This upright wall divides a laser cabinet: source on the right, electrics on the left. It slides into 3.4 mm grooves in floor and roof, 374 mm apart, between end plates 425 mm apart, and earths what it carries. 200 a year.

Positions are from the cabinet's front face and underside:
- Source: M4 at 30 and 290, heights 66 and 236, in bosses that hold it 4 mm off the wall.
- Supply plate, flat on the left: M3 at 46 and 274, heights 35 and 215. Button heads up to 2.2 mm high stand out behind it at 85 and 235 / 63 and 113, and at 86 and 164 / 203.
- Two small supplies: M3, 55 apart, round 125 / 285 and 125 / 342. Screws may enter them 2 mm at most.
- Contactor: M3, 84 apart, round 330 / 190. Terminal block: 60 apart, 330 / 142. Earth bar: M4, 98 apart, 342 / 42.
- Marking card: 130 × 90 round 280 / 305.
- Switches and their wires reach back to 62 at heights 320 to 358.
- Cables cross near 350 / 100 and 390 / 260. The inlet's earth needs its own M4 point.

Many holes and no bends make this a laser job. The sheet is 5052, 3 mm thick, to slide in the 3.4 mm grooves, and 424.2 × 373.2 mm. It stays bare: paint or anodising would insulate the parts that it has to earth.

The thickness bears on two other points. An M3 × 5 screw through 3 mm enters a supply by 2 mm, which leaves nothing for tolerance: the screw may be 0.24 mm too long, and one that goes deeper can touch live parts. Each of these four screws must therefore get a 0.5 mm washer under its head, and then enters by 1.5 mm. And the heads behind the supply plate disappear in six 10 mm holes, so the plate lies flat and nothing touches the source.

Once the source is in, nobody can hold a nut behind the wall. Supply plate, contactor and terminal block therefore screw into eight clinch nuts, pressed into 4.2 mm holes. The marking card stands on four pressed-in standoffs.

A notch in the front edge, from 317 to 361 mm high and back to 72, clears the switches. Two 30 mm holes take grommets for the cables. The inlet's earth screw has a hole to itself at 405 / 72.

The part in FreeCAD (millimetres):

```python
"""Chassis, lying on its left face: x runs back from the cabinet's front face, y up from its underside."""

import FreeCAD as App
import Part
from FreeCAD import Vector

CLEARANCE = {3: 3.4, 4: 4.5, 5: 5.5, 6: 6.6}
CLINCH_D = 4.2  # M3 clinch nut


def drilled(d, points):
    return d, points


def clear(size, points):
    return drilled(CLEARANCE[size], points)


def both(half, middle=0):
    return middle - half, middle + half


def grid(xs, ys):
    """All points with these coordinates; each is a number or several."""
    xs, ys = (v if isinstance(v, (list, tuple)) else [v] for v in (xs, ys))
    return [(x, y) for y in ys for x in xs]


def placed(points, at):
    return [(at[0] + a, at[1] + b) for a, b in points]


PLATE_T = 10
CABINET_L = 445
CABINET_H = 384
DECK_L = CABINET_L - 2 * PLATE_T
GROOVE_FLOOR = 5
PANEL_PLAY = 0.8
CHASSIS_T = 3
PANEL_L, PANEL_H = DECK_L - PANEL_PLAY, CABINET_H - 2 * GROOVE_FLOOR - PANEL_PLAY
SOURCE_Z = 151
SWITCH_Z = 339
# fixing holes of each unit, from its x and y on the chassis
LASER_SUPPLY = placed(grid(both(75), both(25)), (160, 88))
GALVO_SUPPLY = placed(grid(both(39), 0), (125, 203))
CARD_SUPPLY = placed(grid(both(27.5), 0), (125, 285))
CONTROL_SUPPLY = placed(grid(both(27.5), 0), (125, 342))
CONTACTOR = placed(grid(both(42), 0), (330, 190))
MAINS_BLOCK = placed(grid(both(30), 0), (330, 142))
EARTH_BAR = placed(grid(both(49), 0), (342, 42))
CARD_AT = (280, 305)
STANDOFF_D = 4.2
CHASSIS_NOTCH = (62, 44)  # behind the switches
CARD_HOLES = grid(both(65), both(45))
SUPPLY_PLATE_AT = (160, 140)
SUPPLY_PLATE_HOLES = grid(both(114, SUPPLY_PLATE_AT[0]), (35, 215))
CHASSIS_UNIT_HOLES = [clear(3, CARD_SUPPLY), clear(3, CONTROL_SUPPLY), clear(4, EARTH_BAR)]
CHASSIS_HEAD_HOLES = drilled(10, LASER_SUPPLY + GALVO_SUPPLY)
CHASSIS_NUT_HOLES = drilled(CLINCH_D, SUPPLY_PLATE_HOLES + CONTACTOR + MAINS_BLOCK)
CHASSIS_CARD_HOLES = drilled(STANDOFF_D, placed(CARD_HOLES, CARD_AT))
CHASSIS_SOURCE_HOLES = clear(4, grid((30, 290), both(85, SOURCE_Z)))
CHASSIS_GROMMET_HOLES = drilled(30, [(350, 100), (390, 260)])
CHASSIS_EARTH_HOLE = clear(4, [(405, 72)])


def rounded_plate(length, width, radius, x, y):
    """A plate of the chassis's thickness, centred on x and y, with rounded corners."""
    box = Part.makeBox(length, width, CHASSIS_T, Vector(x - length / 2, y - width / 2, 0))
    corners = [e for e in box.Edges if e.BoundBox.ZLength > CHASSIS_T / 2]
    return box.makeFillet(radius, corners)


def cut_holes(part, *rows):
    """Cuts rows of holes through the part."""
    return part.cut([Part.makeCylinder(d / 2, CHASSIS_T + 2, Vector(x, y, -1)) for d, points in rows for x, y in points])


chassis = rounded_plate(PANEL_L, PANEL_H, 1, CABINET_L / 2, GROOVE_FLOOR + PANEL_H / 2)
chassis = chassis.cut(rounded_plate(2 * CHASSIS_NOTCH[0], CHASSIS_NOTCH[1], 5, PLATE_T, SWITCH_Z))
chassis = cut_holes(chassis, *CHASSIS_UNIT_HOLES, CHASSIS_HEAD_HOLES, CHASSIS_NUT_HOLES, CHASSIS_CARD_HOLES, CHASSIS_SOURCE_HOLES, CHASSIS_GROMMET_HOLES, CHASSIS_EARTH_HOLE)

result = chassis
Part.show(result)
```
